A survey drone's left rotor boom hangs under the wing. This piece fills the space between them and passes the rotors' lift into the wing.

Boom frame: x outboard, y aft, z up, in mm. The wing's underside lies near z 52, tipped 5° sideways and about 3° lengthwise to the boom; at the front it curves up to the leading edge, at y −81, z 68. M5 studs rise square to the wing at y −30 and 143, x 0, from z 50. Round each a wing bush 16 across projects about 2 below the wing. A plug 38 × 14, 8 deep, faces the wing at (−8, 93).

The boom's shell is open above z 34 from y −165 to 165, 37 wide. Its spine has flanges 8 wide between z 14 and 41, with 4 mm cross pins, 16 long, at z 28 under both studs. Stiffening strips run inside both flanks at x ±15, z 27 to 34.

Hard pitching pushes 510 N up at the front stud and pulls 370 N at the rear. 150 a year, outdoors.

The piece joins two bodies set at odd angles, with studs, pins and a plug between. Sintered nylon takes the wing's curve on top and the boom's outline below in one part.

Lift follows a short path. Under each stud a block 16 mm wide straddles the spine, and the cross pin passes through both cheeks. These are 3.85 mm thick, so 510 N gives 510 / (2 × 3.85 × 4) = 17 MPa if the pins carry it all. The front pin hole is 4.4 mm, the rear one a slot 5.8 mm long, so the spacing needn't be exact.

Each stud screws into a heat-set insert in a 6.4 mm hole. A 6 mm hole would be about 0.4 mm too small for a common M5 insert; if the insert's maker gives another size, that one holds. Recesses of 16.4 mm fit over the wing's bushes, which then take the sideways load off the studs.

Between the blocks the saddle is hollow for wires. Two lips reach down to the flank strips and are glued to them, which steadies the saddle sideways.

CAD program (CadQuery, mm):

```python
"""Left saddle."""

import math
import cadquery as cq

BOND = 0.15  # glue line
WING_SPAN, WING_LEAD, WING_TRAIL = (140, 1440), (577, 752), (925, 925)
WING_THICK, WING_CAMBER = 0.12, 0.022
INCIDENCE = 1.5
WING_Z = 304
WING_AT = cq.Location((0, WING_TRAIL[0], WING_Z), (1, 0, 0), -INCIDENCE) * cq.Location((0, -WING_TRAIL[0], 0))
EDGE = 0.8  # half the thickness of a trailing edge
BOOM_X = 500
STUD_Y = (677, 850)
BOOM_PLUG = (492, 800, -8)
HARDPOINT_FOOT = (16, 6)
HARDPOINT_Z = ((-15.5, 21.5), (-7, 16))
BOOM_PITCH, BOOM_CANT = 1.3, 5
BOOM_AT = cq.Location((496, 708, 246), (1, 0, 0), BOOM_PITCH) * cq.Location((0, 0, 0), (0, 1, 0), BOOM_CANT)
# y, half width, belly, crown, widest line, exponents above and below it
SADDLE = ((-175, 18.5, 12, 48, 30, 2.4, 2.4), (-140, 18.5, 12, 51, 30.5, 2.7, 2.4), (-110, 18.5, 13, 57, 31, 3.6, 2.4), (-80, 18.5, 13, 66, 31.5, 4.4, 2.4),
          (0, 18.5, 13, 68, 31.5, 4.6, 2.4), (175, 18.5, 12, 64, 30, 4.4, 2.4))
SADDLE_Y, SADDLE_Z = 165, 34
HALF_KEEL = ((0, 14.7, 41), (140, 14.1, 41), (200, 12.9, 41.9), (250, 11.3, 41.9), (300, 9.7, 39.2), (360, 7.6, 33.9), (410, 5.6, 29.4), (450, 4, 26.4))
HALF_FLANK = ((0, 17, 31), (100, 16.9, 30.8), (170, 17, 30), (240, 17.2, 27.6), (300, 16.9, 24.4), (360, 16.4, 20.6), (405, 17, 17.3), (450, 17, 13.8))
CAP = (8, 3)
SIDE_CAP = (6, 2)
KEEL_PIN_Z = 28
CLEVIS = 16
PLUG = (38, 14)
PLUG_DEPTH = 8


def slab(x, y, z, r=0, about="Z"):
    """A box between limits; r rounds the edges that run along about."""
    box = cq.Workplane("XY", origin=(x[0], y[0], z[0])).box(x[1] - x[0], y[1] - y[0], z[1] - z[0], centered=False)
    return box.edges("|" + about).fillet(r) if r else box


def peg(at, d, z0, z1):
    return cq.Workplane(cq.Plane(at)).workplane(offset=z0).circle(d / 2).extrude(z1 - z0)


def around(middle, size):
    return middle - size / 2, middle + size / 2


def fair(rows):
    """Natural cubic splines through a table of lines: gives the row at any y."""
    knots = [row[0] for row in rows]
    steps, count, bends = [b - a for a, b in zip(knots, knots[1:])], len(rows), []
    for column in zip(*rows):
        lead, rest, m = [0] * count, [0] * count, [0] * count
        for i in range(1, count - 1):
            pivot = 2 * (steps[i - 1] + steps[i]) - steps[i - 1] * lead[i - 1]
            kink = (column[i + 1] - column[i]) / steps[i] - (column[i] - column[i - 1]) / steps[i - 1]
            lead[i], rest[i] = steps[i] / pivot, (6 * kink - steps[i - 1] * rest[i - 1]) / pivot
        for i in range(count - 2, 0, -1):
            m[i] = rest[i] - lead[i] * m[i + 1]
        bends.append(m)

    def row(y):
        i = min(max(sum(k <= y for k in knots) - 1, 0), count - 2)
        b = (y - knots[i]) / steps[i]
        a = 1 - b
        return [a * p + b * q + ((a ** 3 - a) * m[i] + (b ** 3 - b) * m[i + 1]) * steps[i] ** 2 / 6 for p, q, m in zip(rows[i], rows[i + 1], bends)]
    return row


def surface(row, t):
    """The point of a section at angle t above the widest line."""
    y, half, belly, crown, widest, above, below = row
    c, u = math.cos(t), math.sin(t)
    n, high = (above, crown - widest) if u > 0 else (below, widest - belly)
    r = (abs(c) ** n + abs(u) ** n) ** (-1 / n)
    return half * r * c, y, widest + high * r * u


def ring_points(row):
    """Forty points at even steps round the section."""
    turns = [math.pi * (k / 120 - 0.5) for k in range(121)]
    fine = [surface(row, t) for t in turns]
    run = [0]
    for a, b in zip(fine, fine[1:]):
        run.append(run[-1] + math.dist(a, b))
    half = []
    for k in range(21):
        s = run[-1] * k / 20
        i = min(sum(d <= s for d in run), 120) - 1
        half.append(surface(row, turns[i] + math.pi / 120 * (s - run[i]) / (run[i + 1] - run[i])))
    points = half + [(-x, y, z) for x, y, z in half[-2:0:-1]]
    return points[30:] + points[:30]


def ring(points):
    edge = cq.Edge.makeSpline([cq.Vector(*p) for p in points], periodic=True, parameters=list(range(len(points) + 1)))
    return cq.Wire.assembleEdges([edge])


def hull(rows):
    """The solid inside the skin."""
    row = fair(rows)
    places = [a[0] + (b[0] - a[0]) * k / 3 for a, b in zip(rows, rows[1:]) for k in range(3)]
    return cq.Solid.makeLoft([ring(ring_points(row(y))) for y in (*places, rows[-1][0])])


def foil_point(lead, trail, thick, camber, v, inset=0):
    """(y, z) on a NACA four-figure section; v runs from -1 at the lower trailing edge, round the nose, to 1."""
    def plain(v):
        u, chord = v * v, trail - lead
        half = 5 * thick * chord * (0.2969 * abs(v) - 0.126 * u - 0.3516 * u ** 2 + 0.2843 * u ** 3 - 0.1036 * u ** 4) + EDGE * u
        return lead + chord * u, 4 * camber * chord * u * (1 - u) + math.copysign(half, v)
    (y, z), a, b = plain(v), plain(v - 1e-5), plain(v + 1e-5)
    step = math.dist(a, b)
    return y + inset * (b[1] - a[1]) / step, z - inset * (b[0] - a[0]) / step


def foil_edge(x, section, side, inset=0):
    def at(k):
        return cq.Vector(x, *foil_point(*section, side * k / 20, inset))
    ways = [cq.Vector(0, 0, side * (at(0.01) - at(0)).Length * 100), (at(20.01) - at(20)) * 100]
    points = [cq.Vector(x, at(0).y, 0)] + [at(k) for k in range(1, 21)]
    return cq.Edge.makeSpline(points, tangents=ways, parameters=list(range(21)), scale=False)


def foil(x, section, inset=0):
    upper, lower = (foil_edge(x, section, side, inset) for side in (1, -1))
    return cq.Wire.assembleEdges([upper, cq.Edge.makeLine(upper.endPoint(), lower.endPoint()), lower])


def section_at(x):
    f = (x - WING_SPAN[0]) / (WING_SPAN[1] - WING_SPAN[0])
    lead, trail = (a + f * (b - a) for a, b in (WING_LEAD, WING_TRAIL))
    return lead, trail, WING_THICK, WING_CAMBER


def room(x0, x1, inset):
    """The space between the wing's skins."""
    return cq.Solid.makeLoft([foil(x, section_at(x), inset) for x in (x0, x1)], True)


BOOM_PLUG_AT = cq.Location(BOOM_PLUG, (1, 0, 0), 180) * cq.Location((0, 0, 0), (0, 0, 1), 90)


def plug_pocket(at, z, size=PLUG, wall=0.1):
    """The seat of a plug (z above 0) or socket (below); with a wall, the boss round it."""
    return cq.Workplane(cq.Plane(at)).workplane(offset=z[0]).rect(size[0] + 2 * wall, size[1] + 2 * wall).extrude(z[1] - z[0])


WING_IN_BOOM = BOOM_AT.inverse * WING_AT
STUD_AT = [WING_IN_BOOM * cq.Location((BOOM_X, y, z[0])) for y, z in zip(STUD_Y, HARDPOINT_Z)]
KEEL_PIN_Y = [round(at.toTuple()[0][1]) for at in STUD_AT]
FLANK_X = HALF_FLANK[-1][1] - SIDE_CAP[1] - BOND


def keel_band(lower, upper, width, table=HALF_KEEL):
    """A band along the boom between two lines; each is a column of the table."""
    rows = [*((-y, *z) for y, *z in table[:0:-1]), *table]
    low, high = ([(row[0], row[k] + rise) for row in rows] for k, rise in (lower, upper))
    return (
        cq.Workplane("YZ")
        .workplane(offset=-width / 2)
        .spline(low)
        .lineTo(*high[-1])
        .spline(high[::-1])
        .close()
        .extrude(width)
    )


def make_left_saddle():
    """Fills the boom's back up to the wing, and carries the studs and the plug; its two lips are bonded to the side caps."""
    plug, lip_y = WING_IN_BOOM * BOOM_PLUG_AT, (-SADDLE_Y + 4, SADDLE_Y - 4)
    saddle = (
        cq.Workplane(obj=hull(SADDLE))
        .intersect(slab((-30, 30), (-SADDLE_Y + 0.3, SADDLE_Y - 0.3), (SADDLE_Z + 0.2, 90), 3.2, "X"))
        .cut(room(BOOM_X - 40, BOOM_X + 40, -0.2).moved(WING_IN_BOOM))
        .cut(slab((-16.3, 16.3), (-112, SADDLE_Y - 3), (0, 48.5), 7, "Y"))
        .cut(slab((-13.2, 13.2), (-SADDLE_Y + 6, -111), (0, 44.5), 7, "Y"))
    )
    for side in (-1, 1):
        for x, z in ((FLANK_X - 0.1, SADDLE_Z - SIDE_CAP[0] - 1), (16.6, SADDLE_Z + 0.2)):
            saddle = saddle.union(slab(sorted((side * 13.2, side * x)), lip_y, (z, SADDLE_Z + 1.8)))
    for y in KEEL_PIN_Y:
        saddle = saddle.union(slab(around(0, CLEVIS), around(y, 22), (KEEL_PIN_Z - 7, 49)))
    saddle = (
        saddle.union(plug_pocket(plug, (2.5, PLUG_DEPTH), wall=1.7))
        .cut(keel_band((1, -10), (2, BOND), CAP[0] + 0.3))
        .cut(plug_pocket(plug, (-5, PLUG_DEPTH + 0.5)))
    )
    for y, play in zip(KEEL_PIN_Y, (0, 1.4)):  # the rear pin lies in a slot
        saddle = saddle.cut(slab((-16, 16), around(y, 4.4 + play), around(KEEL_PIN_Z, 4.4), 2.15, "X"))
    for at in STUD_AT:
        saddle = saddle.cut(peg(at, HARDPOINT_FOOT[0] + 0.4, 0, 12)).cut(peg(at, 6.4, -10, 1))  # bush; M5 heat-set insert
    return saddle


result = make_left_saddle()
```
